A stepper motor's rotor has four toothed cores, each 26 sheets in 13 mm. This sheet ends a core; its outline serves all of them. Need: four a motor, 80,000 a year.

Sizes are from the shaft axis. The shaft is knurled to 12.5, with a keyway 3.0 wide and 1.0 deep. The next sheet brings five pegs, 1.52 across and 0.25 high, evenly spaced at radius 11.5, and none may stand out beyond this sheet. A ring magnet, 34 across with a 12.7 bore, is bonded flat against some of the cores' ends. Round the rotor lies a stator bore of 36.6, with an air gap of 0.075.

The motor makes 200 steps a turn from four phase states. Two of the cores are turned over on the shaft, and must then stand exactly half a tooth on from the others. Torque is 3 N m in all.

Two hundred steps from four states means 50 teeth. The sheet is stamped in 0.5 mm M400-50A, with the tooth gaps pierced before the round is blanked. Five holes of 1.5 go right through: they grip the last pegs and leave a flat end for the magnet, the next core or the shaft's collar.

The finished diameter is 36.45, which gives the 0.075 gap. Stacked and pressed-on sheets don't run that true, so the teeth are ground once the cores are on the shaft. The program draws the ground sheet; the die must blank the round at 36.65, which leaves 0.1 a side to grind off. The tooth gaps are 1.0 deep and leave teeth about 0.8 wide at the tip.

The 12.45 bore presses 0.05 onto the knurl. A tongue in it, 2.96 wide and 0.8 high, runs in the keyway and sets the angle. It stands 1.8 degrees, a quarter of a tooth pitch, from the middle of a gap. Turning a core over moves the gap to the tongue's other side, a shift of 3.6 degrees, so one die makes all four cores.

CAD program (CadQuery, mm):

```python
"""Rotor end sheet, as ground on the shaft; it is blanked 0.1 larger a side."""

import cadquery as cq

SHEET_T = 0.5
BORE_D, AIR_GAP = 36.6, 0.075
PEG_D = 1.5  # half-sheared interlocks
ROTOR_D = BORE_D - 2 * AIR_GAP
ROTOR_TEETH = 50
ROTOR_GAP = (1.55, 0.9, 1.0)  # tooth gap: mouth, floor, depth
ROTOR_PEGS, ROTOR_PEG_R = 5, 11.5
KNURL_D, CORE_TIGHT = 12.5, 0.05  # the knurl's crests are ground to this size
KEY_W = 3.0
KEY_PLAY = 0.04
KEY_H = 0.8
KEY_R = 0.3
KEY_ANGLE = 90 / ROTOR_TEETH  # a quarter tooth from the tongue to a gap: a core that is turned over stands half a tooth on
CORE_BORE = KNURL_D - CORE_TIGHT


def gap_corners(radius, gap):
    """A tooth gap on the x axis, sunk inward from that radius."""
    mouth, floor, depth = gap
    side = [(radius + 0.5, mouth / 2), (radius + 0.1, mouth / 2), (radius - depth, floor / 2)]
    return [(x, -y) for x, y in side] + side[::-1]


key = (
    cq.Workplane("XY")
    .box(2 * KEY_H, KEY_W - KEY_PLAY, SHEET_T, centered=(True, True, False))
    .edges("|Z")
    .fillet(KEY_R)
    .translate((CORE_BORE / 2, 0, 0))
)
gap = cq.Workplane("XY").polyline(gap_corners(ROTOR_D / 2, ROTOR_GAP)).close().extrude(SHEET_T)
gaps = cq.Workplane("XY").polarArray(0, KEY_ANGLE, 360, ROTOR_TEETH).eachpoint(gap.val())
pegs = (
    cq.Workplane("XY")
    .polarArray(ROTOR_PEG_R, 0, 360, ROTOR_PEGS)
    .circle(PEG_D / 2)
    .extrude(SHEET_T)
)

result = (
    cq.Workplane("XY")
    .circle(ROTOR_D / 2)
    .circle(CORE_BORE / 2)
    .extrude(SHEET_T)
    .union(key)
    .cut(cq.Workplane(obj=cq.Compound.makeCompound(gaps.vals())))
    .cut(pegs)
)
```
